The video antenna of a small quadcopter stands at the tail, beside a post between two decks. This piece holds it there and has a place for a second. Sizes are in mm from the post's axis.

- The post is 3.5 across and 22 tall. The piece slides on from above before the upper deck is fitted, and must stay up by itself.
- The upper deck, 1.5 thick, lies on the post's top. It has a notch 4.0 wide, open to the rear, that starts 3.6 behind the axis. Beside the post the deck reaches 6.4 to each side; from 3 behind the axis it narrows to the notch's mouth, 6.3 behind. The antennas have to pass outside this edge.
- The antenna's sleeve is 4.6 across. Its 1.1 cable ends in a plug 2.0 across, which has to pass through the piece and reach a board ahead of the post.
- A battery lies on the deck, so antennas must lean away from it.
- Propellers of 25.4 radius turn about points 36.5 to each side and 5.6 ahead, 6.5 to 13 below the deck.
- Crashes bend the antenna. 200 a year.

The holder should bend with the antenna and grip a smooth post, so it is TPU. It is 11.5 mm tall and sits directly under the deck. Most of its bore tapers from 3.8 to 3.6 mm and slides freely; only the top 4 mm is 3.4 mm and grips, by an estimated 20 N. A 3.6 mm key stands in the deck's notch and stops it turning.

Two tubes lean 37 degrees, outward and to the rear, away from the battery. Each has a 4.5 mm bore, 5 mm deep, that squeezes the sleeve. Below a step it narrows to 3.6 mm, which the plug can pass. A slit lets the cable out forward.

The two bores point different ways, and moulding them would take two slanted cores. At 200 a year the body is moulded solid there and the bores are drilled in a jig.

The part in build123d (millimetres):

```python
"""Antenna holder. The origin is on the post's axis at the holder's underside, with y to the rear.

STANDOFF_Y, KEY_Y and TOP_END_Y are measured from the craft's middle, 35.2 ahead of the post.
The standoff is the post, and the top plate is the upper deck.
"""

import math
from build123d import *

TOP_T = 1.5
SOFT_PLAY, SQUEEZE, DRAFT = 0.2, 0.1, 1
STANDOFF_Y = 35.2
KEY_W = 4.0
KEY_Y = 38.8
TOP_END_Y = 41.5
STANDOFF_D = 3.5
HOLDER_H, SLEEVE_D, TUBE_D, ANTENNA_D, SLIT_W, SLIT_H = 11.5, 7.6, 7.3, 4.6, 1.6, 10.0
TUBE_FOOT, TUBE_HEAD, TOE_Y = (5.2, -1.4), (9.6, 6.1), -5.0  # from the standoff; the tubes' sharp toes are cut square
ANTENNA_SUNK = 5.0
SLEEVE_BORE, GRIP_H = 3.8, 4.0  # the sleeve slides on freely, and only a band at its top grips the standoff, with about 20 N
TUBE_BORE, LEAD_BORE = ANTENNA_D - SQUEEZE, 3.6  # the antenna stands on a step, and its plug passes down the narrower bore
UP = (Align.CENTER, Align.CENTER, Align.MIN)
DOWN = (Align.CENTER, Align.CENTER, Align.MAX)


def both_sides(half):
    return [*half, *[(-x, *rest) for x, *rest in half[::-1] if x]]


def tube_plane(side):
    """At the upper mouth of a tube of the holder, z along the tube."""
    foot, head = Vector(side * TUBE_FOOT[0], TUBE_FOOT[1], 0), Vector(side * TUBE_HEAD[0], TUBE_HEAD[1], HOLDER_H)
    return Plane(head, x_dir=Vector(0, 1, 0).cross(head - foot), z_dir=head - foot)


def holder_blank():
    """As it leaves the mould, before the tubes are drilled."""
    grip, band = (STANDOFF_D - SQUEEZE) / 2, HOLDER_H - GRIP_H
    with BuildPart() as holder:
        with BuildSketch(Plane.XY):
            Polygon(*both_sides([(2.0, -3.0), (TUBE_FOOT[0] + 0.5, TUBE_FOOT[1] - 2), (TUBE_FOOT[0], TUBE_FOOT[1] + 2), (KEY_W / 2, 3.2)]), align=None)
        with BuildSketch(Plane.XY.offset(HOLDER_H)):
            Polygon(*both_sides([(2.0, -2.8), (TUBE_HEAD[0] + 0.5, TUBE_HEAD[1] - 3), (TUBE_HEAD[0] - 2, TUBE_HEAD[1]), (KEY_W / 2, TOP_END_Y + 0.5 - STANDOFF_Y)]), align=None)
        loft(ruled=True)
        Cone(SLEEVE_D / 2, SLEEVE_D / 2 - HOLDER_H * math.tan(math.radians(DRAFT)), HOLDER_H, align=UP, rotation=(0, 0, 90))
        with Locations(tube_plane(1), tube_plane(-1)):
            Cylinder(TUBE_D / 2, 4 * HOLDER_H)
            with Locations((0, -TUBE_D / 2, -SLIT_H)):  # the way out for the coaxial cable
                Box(SLIT_W, TUBE_D, 2 * HOLDER_H, align=DOWN, mode=Mode.SUBTRACT)
        with Locations((0, TOE_Y, 0)):
            Box(60, 60, HOLDER_H, align=(Align.CENTER, Align.MIN, Align.MIN), mode=Mode.INTERSECT)
        with BuildSketch(Plane.XZ):
            Polygon((0, 0), (SLEEVE_BORE / 2, 0), (SLEEVE_BORE / 2 - 0.1, band - 0.5), (grip, band), (grip, HOLDER_H), (0, HOLDER_H), align=None)
        revolve(axis=Axis.Z, mode=Mode.SUBTRACT)
        with BuildSketch(Plane.XY.offset(HOLDER_H)):  # the key that stands in the top plate's notch
            with Locations((0, KEY_Y + SOFT_PLAY - STANDOFF_Y)):
                RectangleRounded(KEY_W - 2 * SOFT_PLAY, TOP_END_Y + 0.3 - KEY_Y, 0.8, align=(Align.CENTER, Align.MIN))
        extrude(amount=TOP_T + 0.3)
        fillet(holder.faces().sort_by(Axis.Z)[-1].edges(), 0.3)
    return holder.part


blank = holder_blank()
with BuildPart() as holder:
    add(blank)
    with Locations(*[tube_plane(side).offset(TUBE_D / 2) for side in (1, -1)]):
        CounterBoreHole(LEAD_BORE / 2, TUBE_BORE / 2, TUBE_D / 2 + ANTENNA_SUNK, 2 * HOLDER_H)

result = holder.part
```
